A tracked orchard machine of 3,800 kg laden stands on two track beams, 50 beams a year. Each has two upright steel walls, 15 mm thick with inner faces 168 mm apart, and needs a member that closes it from above and keeps the walls square. Measure x forward from the drive axle and z from the ground. The walls' top edges lie at z = 245, though the inner wall's rises behind x = 262, to z = 257 at x = 170. The track's guide lugs pass at z = 271. Cross plates at x = 185 and 1,125 reach up to z = 228 and must be joined to it, as must a small valve lug at x = 324. The front one takes a 12 kN thrust from the track tensioner. The sprocket's teeth reach x = 146. The front wheel, pushed fully back, comes to x = 1,372 at this height. The guides of its slides, welded to the walls' inner faces, begin at x = 1,335 and stand from z = 221 to 239. Mud and water are constant.

The walls need a tie that is stiff in its own plane, and the cross plates need something to be welded to. A flat plate does both, with no fold or hole.

It is laser-cut from S355, 15 mm thick like the walls, so it nests on the same sheet. It is 168 mm wide, the whole gap, so it is set against the inner wall and the outer one is clamped up to it. Its underside rests at z = 228 on the cross plates, which puts its top 2 mm below the walls' level edges. That ledge holds only a fillet of 2 mm leg, or 1.4 mm throat, where 15 mm plate wants a throat of at least 3 mm. So it takes just a sealing run against the water. The long welds that carry load go underneath, as fillets of 5 mm leg (3.5 mm throat), laid with the beam upside down once the cross plates are in.

It runs from x = 170 to 1,330. That covers both cross plates, and leaves at least 24 mm to the sprocket's teeth, 42 mm to the front wheel at full recoil and 5 mm to the guides of its slides. The 12 kN thrust spread over 168 × 15 mm is only 5 MPa, so stiffness and welding set the thickness, not strength.

The part in build123d (millimetres):

```python
"""Beam top. x runs from the drive axle; y = 0 is midway between the walls, and z = 0 the middle of the plate's thickness, 235.5 above the ground."""

import math
from build123d import *

def sin(angle):
    return math.sin(math.radians(angle))


def tan(angle):
    return math.tan(math.radians(angle))


def rectangle(u0, u1, v0, v1, r=0):
    return [(u0, v0, r), (u1, v0, r), (u1, v1, r), (u0, v1, r)]


BEAM_IN = 84
BEAM_OUT = 99
BEAM_WALL = BEAM_OUT - BEAM_IN
BEAM_TOP_OUTLINE = rectangle(170, 1330, -BEAM_IN, BEAM_IN)


def closed(corners):
    """A face from (start, middle, end) arcs and (point,) corners, joined by straight lines."""
    edges = []
    for here, after in zip(corners, corners[1:] + corners[:1]):
        if len(here) == 3:
            edges.append(Edge.make_three_point_arc(*here))
        if (here[-1] - after[0]).length > 1e-5:
            edges.append(Edge.make_line(here[-1], after[0]))
    face = Face(Wire(edges))
    return face if face.normal_at().Z > 0 else -face


def rounded(before, here, after, radius):
    """The arc that rounds a corner."""
    a, b = (before - here).normalized(), (after - here).normalized()
    half = a.get_angle(b) / 2
    return here + a * radius / tan(half), here + (a + b).normalized() * radius * (1 / sin(half) - 1), here + b * radius / tan(half)


def outline(points):
    """A polygon through (u, v); a third number rounds that corner."""
    at = [Vector(*p[:2]) for p in points]
    return closed([rounded(at[k - 1], at[k], at[(k + 1) % len(at)], p[2]) if len(p) > 2 and p[2] else (at[k],) for k, p in enumerate(points)])


with BuildPart() as part:
    with BuildSketch(Plane.XY):
        add(outline(BEAM_TOP_OUTLINE))
    extrude(amount=BEAM_WALL / 2, both=True)

result = part.part
```
